This cover closes the gear end of a micro servo, hangs it on its mounts and holds the upper ends of two shafts. Heights count from its lower face, on the mounting plane; lengths from its middle. At +6.4 mm the output turns in a bronze bush, 7.06 mm across and 1.4 long, with its lower face at 8.8; it takes 120 N sideways and the pull on the horn. At −0.35 a 1.5 mm steel pin ends at 10.05, and a 3.85 mm pinion on it reaches 7.5. Wheels up to 11.05 mm across turn on both axes, and reach 7.4 on the output's and 4.35 on the pin's. An output lug 2.2 mm wide, 5.35 mm in reach and between heights 7.4 and 8.6, points to the + end in mid-travel and must be stopped 90 degrees each way at 0.45 N m. Rubber mounts need 4.6 mm holes at ±17.5. Four 1.4 mm thread-forming screws enter from below at ±4.85, ±12.35, up to 5 mm. The horn's hub turns at 10.9. At each end of the case below, a tongue 6.2 mm wide and 0.5 high locates the cover between its screw posts, with 0.05 mm of play a side. A label 9 mm across, 5 along and 0.15 thick is glued on top at −8.9. Yearly need: 50,000.

The stops choose the resin. Each block meets the lug face on over about 1.6 mm², 4.5 mm from the axis, so 0.45 N m puts 100 N or some 62 MPa on it. Glass-filled nylon carries that, and also takes the screws' threads in 1.15 mm pilot holes. At this volume it is injection moulded.

The body is 13 mm wide. The gear room has a radius of 5.7 mm, which leaves 0.8 mm of wall beside the wheels; elsewhere it is 1.1 mm. The bush goes in from inside and ends on a lip, so a pull on the horn presses it home. A low round tower makes room for the bush and lip above the 1.1 mm roof.

The pin is pressed into a 1.49 mm hole, 2.5 mm deep. It ends just above the roof's outer face, so a pip covers it. The tabs are 2 mm thick, with edge ribs and a blended root. Over the motor, where no tall gear stands, the roof steps down.

The part in CadQuery (millimetres):

```python
"""Top cover. Its lower face, from which the brief counts heights, lies at z = 20.2."""

from math import radians, sqrt, tan
import cadquery as cq

WIDTH, LENGTH, HEIGHT, CORNER_R = 13.0, 28.0, 29.7, 1.2
WALL, DRAFT, EDGE_R = 1.1, 0.5, 0.5
BASE_Z = 0.4
UPPER_SEAM = 20.2
LOW_TOP, HIGH_TOP = 27.4, BASE_Z + HEIGHT
STEP_Y, STEP_BLEND = -1.0, 0.4
PANEL_H, PANEL_INSET, PANEL_R, PANEL_EDGE_R = 0.3, 0.8, 0.6, 0.15
GEAR_BOSS_D, GEAR_BOSS_BLEND, PIP_D, PIP_H = 7.0, 0.6, 2.7, 0.9
TOWER_D, TOWER_H, TOWER_BLEND = 8.2, 0.7, 0.3
TAB_SPAN, TAB_T, TAB_R, TAB_BLEND = 40.4, 2.0, 1.0, 0.4
MOUNT_PITCH, MOUNT_D, MOUNT_SLOT = 35.0, 4.6, 2.3  # for 4.6 mm rubber servo mounts
RIB_L, RIB_W, RIB_H, RIB_R = 2.9, 1.2, 1.2, 0.4
LABEL_Y, LABEL_W, LABEL_L, LABEL_T, LABEL_MARGIN = -8.9, 9.0, 5.0, 0.15, 0.3
PAD_Z = 18.4
LEAD_IN, SMALL_LEAD_IN, INSIDE_R = 0.3, 0.15, 0.3
SCREW_X = 4.85
SCREW_Y = 12.35
SCREW_HEAD_H = 1.2
SCREW_L = 24.0
SCREW_PITCH = 0.45
SCREW_PILOT_D = 1.15
POST_R = 1.7
SCREW_PLACES = [(sx * SCREW_X, sy * SCREW_Y) for sy in (-1, 1) for sx in (-1, 1)]
OUTPUT_Y, GEAR_CENTRES = 6.4, 6.75
PIN_Y = OUTPUT_Y - GEAR_CENTRES
GEAR_ROOM_R = 5.7
BOTTOM_PINION_L = 2.25
TOP_PINION_L = 4.75
PIN_D = 1.5
PIN_L = 11.8
PIN_PRESS = 0.01
PIN_BOSS_D = 3.0
END_PLAY = 0.05
BOTTOM_GEAR_Z = 20.65
TOP_GEAR_Z = BOTTOM_GEAR_Z + BOTTOM_PINION_L + END_PLAY
CEILING = HIGH_TOP - WALL
BUSH_D = 7.0
BUSH_L = 1.4
BUSH_LIP_D = 6.2
LUG_W = 2.2
STOP_L = 2.4


def rounded_rect(width, length, radius):
    return cq.Sketch().rect(width, length).vertices().fillet(radius)


def turned(*points):
    """A body of revolution about z from its half section (radius, z)."""
    return cq.Workplane("YZ").polyline(points).close().revolve(360, (0, 0, 0), (0, 1, 0))


def turned_with_fillets(points, fillets):
    """A body of revolution about z, with fillets (corner, radius) in its half section."""
    section = cq.Sketch().polygon([*points, points[0]])
    for corner, radius in fillets:
        section = section.reset().vertices(cq.selectors.NearestToPointSelector(corner)).fillet(radius)
    return cq.Workplane("YZ").placeSketch(section.reset()).revolve(360, (0, 0, 0), (0, 1, 0))


def bore(d, z0, z1, lead0=0.0, lead1=0.0):
    """The room of a hole from z0 to z1, with a lead-in at either end."""
    r = d / 2
    start = [(r + lead0, z0), (r, z0 + lead0)] if lead0 else [(r, z0)]
    end = [(r, z1 - lead1), (r + lead1, z1)] if lead1 else [(r, z1)]
    return turned((0, z0), *start, *end, (0, z1))


def drafted_hole(d, z0, z1):
    """The room of a cored hole that has this diameter at z0 and widens toward z1."""
    return turned((0, z0), (d / 2, z0), (d / 2 + abs(z1 - z0) * tan(radians(DRAFT)), z1), (0, z1))


def blended_boss(d, z, height, blend, angle):
    """A round boss that stands on z, with draft and a blend at its foot."""
    r, sunk = d / 2, z - blend
    points = [
        (0, sunk),
        (r + 1.5 * blend, sunk),
        (r + 1.5 * blend, z),
        (r, z),
        (r - height * tan(radians(angle)), z + height),
        (0, z + height),
    ]
    return turned_with_fillets(points, [((r, z), blend)])


def root_blend(y, z, radius, half_width):
    """The blend between a face at z and a wall at y that faces +y."""
    mid = radius * (1 - sqrt(0.5))
    return (
        cq.Workplane("YZ")
        .moveTo(y + radius, z)
        .threePointArc((y + mid, z + mid), (y, z + radius))
        .lineTo(y - radius, z)
        .close()
        .extrude(half_width, both=True)
    )


def room_plan(wall, play=0.0):
    """The inside of a shell, less the four screw posts; with play, what fits into it."""
    wall, post = wall + play, POST_R + play
    post_corners = cq.selectors.BoxSelector((-SCREW_X, -SCREW_Y, -1), (SCREW_X, SCREW_Y, 1))
    return (
        cq.Sketch()
        .rect(WIDTH - 2 * wall, LENGTH - 2 * wall)
        .rarray(2 * (SCREW_X + post), 2 * (SCREW_Y + post), 2, 2)
        .rect(4 * post, 4 * post, mode="s")
        .reset()
        .vertices(-post_corners)
        .fillet(EDGE_R - play)
        .reset()
        .vertices(post_corners)
        .fillet(post)
        .reset()
    )


def cover_block(y0, top):
    """One level of the top cover, from y0 to the output end, with its rounded shoulder."""
    length, y, shoulder = LENGTH / 2 - y0, (y0 + LENGTH / 2) / 2, top - PANEL_H
    panel = (
        cq.Workplane("XY", origin=(0, y, shoulder))
        .placeSketch(rounded_rect(WIDTH - 2 * PANEL_INSET, length - 2 * PANEL_INSET, PANEL_R))
        .extrude(PANEL_H, taper=10)
    )
    return (
        cq.Workplane("XY", origin=(0, y, UPPER_SEAM))
        .placeSketch(rounded_rect(WIDTH, length, CORNER_R))
        .extrude(shoulder - UPPER_SEAM, taper=DRAFT)
        .faces(">Z")
        .edges()
        .fillet(EDGE_R)
        .union(panel)
        .faces(">Z")
        .edges()
        .fillet(PANEL_EDGE_R)
    )


def mounting_tab():
    """The tab at the output end: a slotted hole, a blend at the root and a rib on each edge."""
    top, root, lean = UPPER_SEAM + TAB_T, LENGTH / 2, tan(radians(DRAFT))
    rib_x, wall_y = (WIDTH - RIB_W) / 2 - TAB_T * lean, root - (TAB_T + TAB_BLEND) * lean

    rib_top_x = RIB_W / 2 - RIB_H * lean
    rib_bar = (
        cq.Workplane("XZ")
        .polyline([(-RIB_W / 2, top), (RIB_W / 2, top), (rib_top_x, top + RIB_H), (-rib_top_x, top + RIB_H)])
        .close()
        .extrude(-TAB_SPAN / 2)
    )
    rib = (
        cq.Workplane("YZ")
        .polyline([
            (root - CORNER_R, top),
            (root + RIB_L, top),
            (root + RIB_L - RIB_H / 2, top + RIB_H),
            (root - CORNER_R, top + RIB_H),
        ])
        .close()
        .extrude(RIB_W, both=True)
        .intersect(rib_bar)
        .edges()
        .filter(lambda e: e.Center().z > top + RIB_H / 4 and e.Center().y > root - CORNER_R / 2)
        .fillet(RIB_R)
    )

    length = TAB_SPAN / 2 - root + 2 * CORNER_R
    slot_x = MOUNT_SLOT / 2
    slot = (
        cq.Workplane("XZ", origin=(0, MOUNT_PITCH / 2, 0))
        .polyline([
            (-slot_x, UPPER_SEAM),
            (slot_x, UPPER_SEAM),
            (slot_x + TAB_T * lean, top),
            (-slot_x - TAB_T * lean, top),
        ])
        .close()
        .extrude(-MOUNT_D)
    )
    return (
        cq.Workplane("XY", origin=(0, TAB_SPAN / 2 - length / 2, UPPER_SEAM))
        .placeSketch(cq.Sketch().rect(WIDTH, length).vertices(">Y").fillet(TAB_R))
        .extrude(TAB_T, taper=DRAFT)
        .cut(drafted_hole(MOUNT_D, UPPER_SEAM, top).translate((0, MOUNT_PITCH / 2, 0)))
        .cut(slot)
        .union(root_blend(wall_y, top, TAB_BLEND, rib_x))
        .union(rib.translate((-rib_x, 0, 0)))
        .union(rib.translate((rib_x, 0, 0)))
    )


def gear_boss():
    """The round boss over the top pinion, with the pip that takes the gear pin."""
    r, shoulder, lean = GEAR_BOSS_D / 2, HIGH_TOP - PANEL_H, 0.05
    panel_r, foot_r, sunk = r - GEAR_BOSS_BLEND, r + 2 * GEAR_BOSS_BLEND, LOW_TOP - PANEL_H
    points = [
        (0, sunk),
        (foot_r, sunk),
        (foot_r, LOW_TOP),
        (r, LOW_TOP),
        (r - lean, shoulder),
        (panel_r, shoulder),
        (panel_r - lean, HIGH_TOP),
        (PIP_D / 2, HIGH_TOP),
        (PIP_D / 2 - lean, HIGH_TOP + PIP_H),
        (0, HIGH_TOP + PIP_H),
    ]
    fillets = [
        ((r, LOW_TOP), GEAR_BOSS_BLEND),
        ((r, shoulder), EDGE_R),
        ((panel_r, HIGH_TOP), PANEL_EDGE_R),
        ((PIP_D / 2, HIGH_TOP + PIP_H), PANEL_H),
    ]
    return turned_with_fillets(points, fillets)


def top_cover_form():
    """The outside of the top cover."""
    step_wall_y = STEP_Y + (LOW_TOP + STEP_BLEND - UPPER_SEAM) * tan(radians(DRAFT))
    step_blend = root_blend(-step_wall_y, LOW_TOP, STEP_BLEND, WIDTH / 2 - CORNER_R)
    tab = mounting_tab()
    label = (
        cq.Workplane("XY", origin=(0, LABEL_Y, LOW_TOP))
        .placeSketch(rounded_rect(LABEL_W + 2 * LABEL_MARGIN, LABEL_L + 2 * LABEL_MARGIN, LABEL_MARGIN))
        .extrude(-LABEL_T)
    )
    return (
        cover_block(-LENGTH / 2, LOW_TOP)
        .union(cover_block(STEP_Y, HIGH_TOP))
        .union(gear_boss().translate((0, PIN_Y, 0)))
        .union(step_blend.rotate((0, 0, 0), (0, 0, 1), 180))
        .union(blended_boss(TOWER_D, HIGH_TOP, TOWER_H, TOWER_BLEND, 1).translate((0, OUTPUT_Y, 0)))
        .union(tab)
        .union(tab.rotate((0, 0, 0), (0, 0, 1), 180))
        .cut(label)
    )


lug_z, screw_tip = TOP_GEAR_Z + TOP_PINION_L + END_PLAY, SCREW_HEAD_H + SCREW_L
room_h = CEILING - UPPER_SEAM
room_lean = room_h * tan(radians(DRAFT))
gear_room = turned((0, UPPER_SEAM), (GEAR_ROOM_R, UPPER_SEAM), (GEAR_ROOM_R - room_lean, CEILING), (0, CEILING))
room = (
    cq.Workplane("XY", origin=(0, 0, UPPER_SEAM))
    .placeSketch(room_plan(WALL), room_plan(WALL, room_lean).moved(cq.Location(cq.Vector(0, 0, room_h))))
    .loft(ruled=True)
    .union(gear_room.translate((0, PIN_Y, 0)))
    .union(gear_room.translate((0, OUTPUT_Y, 0)))
    .faces(">Z")
    .edges()
    .fillet(INSIDE_R)
)

# The roof is lower over the motor, but for the top pinion's well
low_roof = (
    cq.Workplane("XY", origin=(0, STEP_Y + WALL - LENGTH / 2, LOW_TOP - WALL))
    .rect(WIDTH, LENGTH)
    .extrude(HIGH_TOP - LOW_TOP)
    .cut(bore(GEAR_BOSS_D - 2 * WALL, LOW_TOP - WALL, CEILING).translate((0, PIN_Y, 0)))
)

# Two blocks that take the stop lug face on, and the gear pin's boss
stop_gap = BUSH_D + 2 * SMALL_LEAD_IN + END_PLAY
stop_x = (WIDTH + stop_gap) / 4
stops = (
    cq.Workplane("XY", origin=(0, OUTPUT_Y - (LUG_W + STOP_L) / 2, lug_z))
    .pushPoints([(-stop_x, 0), (stop_x, 0)])
    .rect((WIDTH - stop_gap) / 2, STOP_L)
    .extrude(CEILING - lug_z)
)
pin_boss = bore(PIN_BOSS_D, lug_z, CEILING).translate((0, PIN_Y, 0))
room = room.cut(low_roof).cut(stops).cut(pin_boss)

cover = (
    top_cover_form()
    .cut(room)
    # The bush sits in the roof, and stops on the tower's lip
    .cut(bore(BUSH_D, CEILING, CEILING + BUSH_L, SMALL_LEAD_IN).translate((0, OUTPUT_Y, 0)))
    .cut(bore(BUSH_LIP_D, CEILING, HIGH_TOP + TOWER_H).translate((0, OUTPUT_Y, 0)))
    .cut(bore(PIN_D - PIN_PRESS, lug_z, PAD_Z + END_PLAY + PIN_L, SMALL_LEAD_IN).translate((0, PIN_Y, 0)))
)

# Pilot holes, cored on up to the roof
for x, y in SCREW_PLACES:
    pilot = bore(SCREW_PILOT_D, UPPER_SEAM, screw_tip + SCREW_PITCH, LEAD_IN)
    core = drafted_hole(SCREW_PILOT_D - SMALL_LEAD_IN, (HIGH_TOP if y > 0 else LOW_TOP) - PANEL_H - WALL, screw_tip)
    cover = cover.cut(pilot.translate((x, y, 0))).cut(core.translate((x, y, 0)))

result = cover
```
